When a rigger backs off the knob of a truss clamp, this spring must swing the clamp's lever open.

Datum: the lever's pivot axis and the clamp's mid-plane. Angles run anticlockwise, seen from the side away from the spring; shutting is anticlockwise.

- Seat: a ring groove in the lever's hub, 7 to 10 mm in radius, floor 4.5 mm off the mid-plane. The hub's face is at 9 mm, the fixed cheek at 12 mm.
- Lever anchor: a 2 mm hole, 7 mm deep in the groove's floor, 8.9 mm from the axis at 196° with the lever at zero.
- Fixed anchor: a 2.5 mm groove parallel to the axis, 16.4 mm from it at 25°, running outward from the cheek's inner face.
- Lever travel: -8.5° (open) to +34.8° (shut).
- Moment: at least 100 N mm open, at most 350 N mm shut.
- Damp air, no upkeep. 30,000 a year.

The room is a ring 3 mm wide and 7.5 mm deep, which suits a torsion coil. It is wound from 1.4 mm stainless spring wire, 301, because nobody will oil it.

The coil has 3.25 turns at 8.4 mm mean radius. That gives about 3.6 N mm per degree. With the lever at zero it is already wound up by 46°, so it gives 37.5 × 3.6 = 135 N mm open and 80.8 × 3.6 = 290 N mm shut. Bending stress is then 32 × 290 / (π × 1.4³) = 1080 MPa, which calls for hard spring wire.

The program draws the coil as fitted, with the lever at zero. Wound to that shape, it would give no moment there and would push the open lever shut. It must be made to its free shape, unwound by 46°: 3.25 - 46 / 360 = 3.122 turns, at 8.4 × 3.25 / 3.122 = 8.74 mm mean radius and 1.45 × 3.25 / 3.122 = 1.51 mm pitch.

Shutting winds the coil tighter. It shrinks by about 0.3 mm in radius and stays clear of the groove's inner wall. The 1.45 mm pitch keeps the turns just apart.

Each leg ends in a 5 mm tang, bent parallel to the axis at a 1.5 mm radius. One drops into the lever's hole. The other leaves through the gap beside the hub and hooks into the fixed groove.

The part in CadQuery (millimetres):

```python
"""Jaw spring, drawn as fitted with the lever at zero: wound up by 46 degrees, not in its free shape.

Z runs along the pivot axis toward the clamp's mid-plane, from an origin 10.2 mm off that plane; X is at 0 degrees.
"""

from math import acos, atan2, cos, degrees, hypot, radians, sin
import cadquery as cq

WIRE_D = 1.4
COIL_R = 8.4
COIL_PITCH = 1.45
COIL_TURNS = 3.25
LEG_AT, JAW_LEG, TANG_R, TANG_L = (14.6, 7.45), 1.5, 1.5, 5  # LEG_AT: the fixed tang from the pivot axis


def polar(centre, radius, angle):
    return (centre[0] + radius * cos(radians(angle)), centre[1] + radius * sin(radians(angle)))


COIL_FROM = degrees(atan2(LEG_AT[1], LEG_AT[0]) + acos(COIL_R / hypot(*LEG_AT)))
COIL_TO = COIL_FROM + 360 * COIL_TURNS
TANG_AT = polar(polar((0, 0), COIL_R, COIL_TO), JAW_LEG + TANG_R, COIL_TO + 90)


def leg(start, corner, end):
    """Two straights with a bend of TANG_R between them."""
    bend_from = corner + (start - corner).normalized() * TANG_R
    bend_to = corner + (end - corner).normalized() * TANG_R
    return [
        cq.Edge.makeLine(start, bend_from),
        cq.Edge.makeTangentArc(bend_from, corner - start, bend_to),
        cq.Edge.makeLine(bend_to, end),
    ]


def spring_path():
    """From the tang in the fixed groove, anticlockwise round the hub, to the tang in the lever."""
    rise = COIL_PITCH * COIL_TURNS
    helix = cq.Wire.makeHelix(COIL_PITCH, rise, COIL_R)
    coil = helix.rotate(cq.Vector(0, 0, 0), cq.Vector(0, 0, 1), COIL_FROM).Edges()[0]
    leg_in = leg(cq.Vector(*LEG_AT, -TANG_R - TANG_L), cq.Vector(*LEG_AT, 0), coil.startPoint())
    leg_out = leg(coil.endPoint(), cq.Vector(*TANG_AT, rise), cq.Vector(*TANG_AT, rise + TANG_R + TANG_L))
    return cq.Wire.assembleEdges([*leg_in, coil, *leg_out])


path = spring_path()
result = (
    cq.Workplane("XY", origin=(*LEG_AT, -TANG_R - TANG_L))
    .circle(WIRE_D / 2)
    .sweep(path, transition="transformed")
)
```
